Background: a spraying drone carries its power board on the flat top of its frame. This part keeps spray and wash water off the board, while the battery's connector stands up through it. Datum: centre of the board, on the frame's top face.

- Board: 168 x 42, its top 11 above the frame. Leads arch from it to 49 above the frame and go down through windows of 26 x 40 at (±89, 0).
- Connector: 60 x 20, centred, its top at 56.5. A rubber panel seal for a 64 x 24 opening closes the gap round it.
- Frame: four pilot holes for 4.2 mm thread-forming screws at (±112, ±19), each in a post 7.5 across and 1.3 high. A foam gasket, 2 thick when free, lies round the board.
- The battery's underside passes over at 59.5.
- Outdoors: sun, rain, farm chemicals and hosing.
- 8,000 a year.

The leads set the height and the battery limits it. I make the cover 52 high; on a gasket squeezed to 1.3 its top lies at 53.3, which leaves 6.2 under the battery, and its ceiling at 51.1 clears the leads by about 2.

It is moulded in ASA, which stands sunlight without paint. The cup's wall is 2.2, with 3° of draft on the deep sides, so core and cavity part in a straight pull with no slides. The top edge has a 6 mm chamfer.

A flange of 236 x 58, 2.6 thick, spreads the screws' force over the gasket. The frame's posts stop it at 35 % squeeze, however hard the screws are driven. The cup is 210 x 52, so it leaves room for the screw heads at its ends. The 64 x 24 opening has 5 mm corners for the panel seal.

The model, in CadQuery:

```python
"""Rear cover. z = 0 is the underside of its flange, 1.3 above the frame's top face once the gasket is squeezed."""

import cadquery as cq

DECK_FLANGE, DECK_CUP, DECK_WALL, DECK_DRAFT = (236, 58), (210, 52), 2.2, 3
REAR_H = 52
DECK_SCREWS = [(x, y) for x in (-112, 112) for y in (-19, 19)]
SOCKET_OPENING = (64, 24)
CLEAR = {3: 3.4, 4: 4.5, 5: 5.5}


def oblong(length, width, radius, inset=0):
    return cq.Sketch().rect(length - 2 * inset, width - 2 * inset).vertices().fillet(radius - inset)


def deck_flange():
    flange = cq.Workplane("XY").placeSketch(oblong(*DECK_FLANGE, 6)).extrude(DECK_WALL + 0.4)
    screw_holes = cq.Workplane("XY").pushPoints(DECK_SCREWS).circle(CLEAR[4] / 2).extrude(4)
    return flange.cut(screw_holes)


def deck_body(height, inset, length=DECK_CUP[0]):
    top = height - inset
    # drawn 1 too tall, then trimmed flat at its true height
    body = cq.Workplane("XY").placeSketch(oblong(length, DECK_CUP[1], 11, inset)).extrude(top + 1, taper=DECK_DRAFT)
    trim = cq.Workplane("XY", origin=(0, 0, top)).rect(2 * length, 2 * DECK_CUP[1]).extrude(5)
    return body.cut(trim).faces(">Z").edges().chamfer(6 - 0.6 * inset - 0.3 * bool(inset))


socket = (
    cq.Workplane("XY", origin=(0, 0, REAR_H - DECK_WALL))
    .placeSketch(oblong(*SOCKET_OPENING, 5))
    .extrude(DECK_WALL)
)

result = (
    deck_flange()
    .union(deck_body(REAR_H, 0))
    .cut(deck_body(REAR_H, DECK_WALL))
    .cut(socket)
)
```
